We need a cover for the electrical bay of a coffee counter. Each station has two, one above the other, so 400 a year; one drawing should serve both places.

Take the centre of the opening as datum. The opening is 800 wide and 320 high in a flat 1.5 mm panel. Around it are M4 threads at ±140 and ±410 across, 170 above and below the centre. The panel is flat for 870 mm across.

Behind the upper cover hang two 120 mm fans, 0.16 kg each, centred 200 either side of the datum, with fixing holes on a 105 mm square. They blow out through the cover; the same air enters through the lower one. There is mains voltage behind, so opening must take a tool and fingers must stay out. An earth strap with an M6 ring terminal runs from the bay to each cover.

Air has to pass and fingers must not, so the vents are slots only 5 mm wide. Eleven rows at 10 mm pitch form a round field in front of each fan, the longest slot 112 mm. Each field opens about 49 cm².

The cover is a flat plate of 2 mm DC01, laser cut and powder coated. At 840 x 360 it laps the opening by 20 mm on every side and still lies within the flat of the panel. Eight 5.5 mm holes take the M4 screws with room to align; their centres are 10 mm from the edge, in the middle of the lap.

Both covers are cut alike, with both slot fields and the 4.5 mm fan holes. The lower one simply carries no fans. That keeps one part number, and the fans need no bracket.

A plain plate would have no place for the earth strap, and a loose live wire could make the whole cover live. So every cover has an M6 x 16 stud with a 30 mm base plate, welded to the inside before coating, level with the datum and 330 mm to its left as seen from outside. There its base plate lies 55 mm clear of the fan. Its thread and the face under the ring terminal stay free of paint.

CAD program (FreeCAD, mm):

```python
"""Rear cover. It takes a tool to open. The upper one carries the switch bay's fans, and the lower one lets their air in."""

import math
import FreeCAD as App
import Part
from FreeCAD import Vector

PAN = 2
VENT = 5
VENT_PITCH = 10
VENT_ROWS = 11
FAN_X = 200
FAN = 120
FAN_SCREWS = 105
HATCH = (800, 320)
COVER_LAP = 20
COVER_SCREWS = (-410, -140, 140, 410)
COVER_EARTH = -330
STUD, STUD_LONG, STUD_BASE, STUD_BASE_THICK = 6, 16, 30, 1  # M6 earth stud, drawn without its thread


def cover_screws():
    return [(x, side * (HATCH[1] + COVER_LAP) / 2) for x in COVER_SCREWS for side in (-1, 1)]


def fan_screws():
    return [(side * FAN_X + u * FAN_SCREWS / 2, v * FAN_SCREWS / 2) for side in (-1, 1) for u in (-1, 1) for v in (-1, 1)]


def slot(x, y, length, width):
    r = width / 2
    a = length / 2 - r
    wire = Part.Wire([
        Part.LineSegment(Vector(x - a, y - r, 0), Vector(x + a, y - r, 0)).toShape(),
        Part.Arc(Vector(x + a, y - r, 0), Vector(x + a + r, y, 0), Vector(x + a, y + r, 0)).toShape(),
        Part.LineSegment(Vector(x + a, y + r, 0), Vector(x - a, y + r, 0)).toShape(),
        Part.Arc(Vector(x - a, y + r, 0), Vector(x - a - r, y, 0), Vector(x - a, y - r, 0)).toShape(),
    ])
    return Part.Face(wire).extrude(Vector(0, 0, PAN))


def fan_vents():
    """Two round fields of slots, each with the holes for a fan's screws."""
    vents = []
    for y in (VENT_PITCH * (k - VENT_ROWS // 2) for k in range(VENT_ROWS)):
        for x in (-FAN_X, FAN_X):
            vents.append(slot(x, y, 2 * round(math.sqrt((FAN / 2 - 4) ** 2 - y ** 2)), VENT))
    for x, y in fan_screws():
        vents.append(Part.makeCylinder(2.25, PAN, Vector(x, y, 0)))
    return vents


width, height = HATCH[0] + 2 * COVER_LAP, HATCH[1] + 2 * COVER_LAP
cover = Part.makeBox(width, height, PAN, Vector(-width / 2, -height / 2, 0))
cover = cover.makeFillet(8, [e for e in cover.Edges if e.BoundBox.ZLength > PAN / 2])
cover = cover.cut(fan_vents() + [Part.makeCylinder(2.75, PAN, Vector(x, y, 0)) for x, y in cover_screws()])

# welded to the inside, z = 0; thread and ring terminal's seat stay free of paint
base = Part.makeCylinder(STUD_BASE / 2, STUD_BASE_THICK, Vector(COVER_EARTH, 0, -STUD_BASE_THICK))
stud = Part.makeCylinder(STUD / 2, STUD_BASE_THICK + STUD_LONG, Vector(COVER_EARTH, 0, -STUD_BASE_THICK - STUD_LONG))

result = cover.fuse([base, stud]).removeSplitter()
Part.show(result)
```
